When a suction hose is clamped on a blower's inlet, this lever must hold a switch plunger in, and when the hose is gone it must let go, even if the empty clamp is left latched. It turns on a 12 mm spacer, between flap arms 72 mm apart; from that axis, the hose's ribs lie 43 mm below, the 30 mm wide clamp is centred 48 mm in front, and the plunger comes from behind, 27 mm below, its tip 8.4 mm behind when held in. The plunger pushes with 20 N, the empty clamp weighs 4.5 N and is over 11 mm wider than the inlet's collar, and the switch trips once the lever's end has risen about 6 mm; 1,200 a year, outdoors.

The plunger's spring has to lift the clamp. With the tail ending 63 mm in front, it lifts there with 20 × 27 / 63 = 8.6 N, nearly twice the clamp's weight. A much longer tail would give that margin away. The travel is tight: from its centred place the latched clamp can rise by only half its slack, just under 6 mm, so this case is still to be tested.

The lever is one strip of 2 mm S235, laser cut, curled and folded, then zinc plated. A flat pad 31 mm long lies under the whole clamp. Behind it the strip rises at 10 degrees, then turns up into a leg that meets the plunger.

The top is curled round the spacer with a 12.7 mm bore. The knuckle is 70 mm wide, so it can't tilt between the flap's arms. Below it 20 mm is enough: the clamped leg sees about 47 MPa.

The part in CadQuery (millimetres):

```python
"""Interlock lever. The quick clamp holds its tail on the hose's ribs, and its leg then holds the plunger in."""

from math import cos, radians, sin
import cadquery as cq

SKIN = 2
HOSE_D = 254
HOSE_WALL = 0.8
RIB_H = 5.2
COLLAR_D, SQUEEZE = HOSE_D - 2, 0.2  # collar and nozzle slip into it with 2 mm of play; the clamps draw it down and squeeze its wall by a quarter
DRAWN_R = COLLAR_D / 2 - SQUEEZE + HOSE_WALL
CLAMP_R = DRAWN_R + RIB_H  # the quick clamp and the lever's tail lie on the ribs
CLAMP_W = 30
HINGE_H = 175
PIVOT_D = 12.7
LEVER_W, LEVER_TAIL, LEVER_RISE, KNUCKLE_W, KNUCKLE_R = 20, 63, 10, 70, (PIVOT_D + SKIN) / 2

TAIL_DROP = HINGE_H - CLAMP_R - SKIN / 2

r, pad = 1.5 * SKIN, CLAMP_W + 1
rise = radians(LEVER_RISE)
slope = (LEVER_TAIL + KNUCKLE_R - r - pad) / cos(rise)

# centre line of the sheet, from the tail's end to the rolled knuckle
path = (
    cq.Workplane("YZ")
    .moveTo(-TAIL_DROP, LEVER_TAIL)
    .vLine(-pad)
    .tangentArcPoint((r * (1 - cos(rise)), -r * sin(rise)))
    .line(slope * sin(rise), -slope * cos(rise))
    .tangentArcPoint((r * cos(rise), -r * (1 - sin(rise))))
    .lineTo(0, -KNUCKLE_R)
    .threePointArc((KNUCKLE_R * cos(radians(45)), KNUCKLE_R * sin(radians(45))), (-KNUCKLE_R, 0))
)
strip = cq.Workplane("XY", origin=(0, -TAIL_DROP, LEVER_TAIL)).rect(KNUCKLE_W, SKIN).sweep(path)

# wide at the knuckle only
outline = (
    cq.Workplane("XY")
    .box(KNUCKLE_W, 2 * KNUCKLE_R + 10, 2 * LEVER_TAIL)
    .union(cq.Workplane("XY").box(LEVER_W, 2 * HINGE_H, 2 * LEVER_TAIL))
)

result = strip.intersect(outline)
```
